- The spring and backbone of the left temple on a pair of light glasses.
- Datum: hinge axis; x back, y toward the head, z up.
- A moulded hinge body grips it from x 5 to 29 mm. It starts at y −1.4 mm, heading 10° outward, and must not turn or pull out.
- It passes over the ear about 81 mm back and 9 mm in, then bends down behind it. The temple ends near (126, 25, −35) mm.
- A tube with a 1.2 mm bore slides on from the rear over the ear part. Behind it, a soft tip with a 0.9 mm bore takes the last 5 mm and must stay on.
- Load: 0.3 N outward at the temple's end; no set.
- As thin as looks and strength allow; no nickel.
- 40,000 a year.

The worst section is where the wire leaves the hinge body: 0.3 N × 97 mm = 29 N mm. In 1 mm wire that is about 300 MPa, comfortable for beta titanium at 750 MPa and too much for titanium grade 2.

The load also acts 35 mm below the hinge, which twists the wire by about 10 N mm. So the first 4 mm is hammered to 0.4 × 1.96 mm, a key that can neither turn nor slide in the plastic.

From there the wire bows gently inward, 17° on a 60 mm radius and 8° on 265 mm, to follow the head. After 17 mm straight it drops 35° on 28 mm and 12° on 120 mm behind the ear. Large radii suit springy wire, which is hard to bend sharply to size.

The rear end is headed to 1.15 mm for 0.8 mm. That still passes through the 1.2 mm tube, but bites into the tip's 0.9 mm bore.

The part in CadQuery (millimetres):

```python
"""Left temple wire.

The origin is the wire's front end, and x runs along the wire there. From the hinge axis, that is
x 5, y -1.4, z 0, with x turned 10 degrees outward; z is up in both.
"""

import cadquery as cq

FLAT_T, FLAT_W, FLAT_RUN = 0.4, 1.96, 1.2
WIRE_D = 1
ANCHOR_L = 4
BOW = [(5.5, 0, 17, 60), (0, 0, 8, 265)]  # the temple's reach from front to back
EAR_TURN = -84
EAR = [(17, EAR_TURN, 35, 28), (0, 0, 12, 120), (7.3, 0, 0, 0)]
TIP_DEPTH = 5
BARB_D, BARB_L, BARB_LEAD = 1.15, 0.8, 0.3  # a head on the wire's end bites into the tip's plain bore
TEMPLE_BENDS = BOW + EAR + [(TIP_DEPTH, 0, 0, 0)]


def after(table):
    """The frame at the end of a bend table: x along the wire, y toward its last bend."""
    at = cq.Location()
    for straight, turn, bend, radius in table:
        at = (
            at
            * cq.Location((straight, 0, 0), (1, 0, 0), turn)
            * cq.Location((0, radius, 0), (0, 0, 1), bend)
            * cq.Location((0, -radius, 0))
        )
    return at


def centre_line(table):
    """A wire's axis, which starts at the origin along x."""
    edges = []
    for row, (straight, _, bend, _) in enumerate(table):
        start = cq.Plane(after(table[:row]))
        knee = start.origin + start.xDir * straight
        if straight:
            edges.append(cq.Edge.makeLine(start.origin, knee))
        if bend:
            end = cq.Vector(*after(table[:row + 1]).toTuple()[0])
            edges.append(cq.Edge.makeTangentArc(knee, start.xDir, end))
    return cq.Wire.assembleEdges(edges)


def flattened_wire(table, d, length):
    """Bent wire, hammered flat over a length from one end."""
    path = cq.Workplane(obj=centre_line(table))
    bent = (
        cq.Workplane("YZ")
        .circle(d / 2)
        .sweep(path)
        .cut(cq.Workplane("XY").box(2 * (length + FLAT_RUN * d), 2 * d, 2 * d))
    )
    run = (
        cq.Workplane("YZ", origin=(length, 0, 0))
        .rect(FLAT_T * d, FLAT_W * d)
        .workplane(offset=FLAT_RUN * d)
        .circle(d / 2)
        .loft()
    )
    flat = cq.Workplane("YZ").rect(FLAT_T * d, FLAT_W * d).extrude(length)
    return bent.union(run).union(flat)


tip = cq.Plane(after(TEMPLE_BENDS))
barb = (
    cq.Workplane(cq.Plane(tip.origin, tip.yDir, tip.xDir))
    .circle(BARB_D / 2)
    .extrude(-BARB_L)
)

result = (
    flattened_wire(TEMPLE_BENDS, WIRE_D, ANCHOR_L)
    .union(barb)
    .faces("%PLANE")
    .faces(">X")
    .edges()
    .chamfer(BARB_LEAD)
)
```
